In a lock decoder, a flat lever slides along a groove and swings about this part, which is its fulcrum. Heights are from the lever's underside.

Requirements:
- Sit in a reamed 1.5 mm hole through the 1 mm thick hard steel lever, and never work loose.
- Nothing may stand below the underside, which slides on a plate.
- Run in a steel groove 1.62 mm wide, whose mouth is at 1.06 mm and floor at 1.58 mm, without touching the floor.
- Side play in the groove: 0.1 mm nominal at most, since it shows as a reading error.
- Side load 7.6 N, while sliding up to 15 mm and swinging 6°.
- Damp hands, no lubrication.
- 4,000 a year.

A plain cylinder does both jobs, held by a press fit at one end and sliding at the other. At 1.52 mm diameter it is 0.02 mm tight in the lever's hole and has 0.10 mm of play in the groove, so no step is needed.

Its length is 1.5 mm. Pressed in flush with the underside, it reaches 0.44 mm into the groove and stays 0.08 mm off the floor, or 0.02 mm if the lever lifts by its 0.06 mm of play. The side load then bears on a line 0.44 mm long, at 7.6/0.44 = 17 N/mm; wear on the unlubricated groove needs a test.

I turn and part it off from hard-drawn 301 stainless wire, which needs no heat treatment or plating. A 0.08 mm chamfer on the end that enters the hole leads it in. The other end has none, which leaves the full length bearing on the groove.

The part in CadQuery (millimetres):

```python
"""Pivot pin."""

import cadquery as cq

PIVOT_D = 1.52
PIVOT_L = 1.5
PIVOT_CHAMFER = 0.08

result = (
    cq.Workplane("XY")
    .circle(PIVOT_D / 2)
    .extrude(PIVOT_L)
    .faces("<Z")
    .edges()
    .chamfer(PIVOT_CHAMFER)
)
```
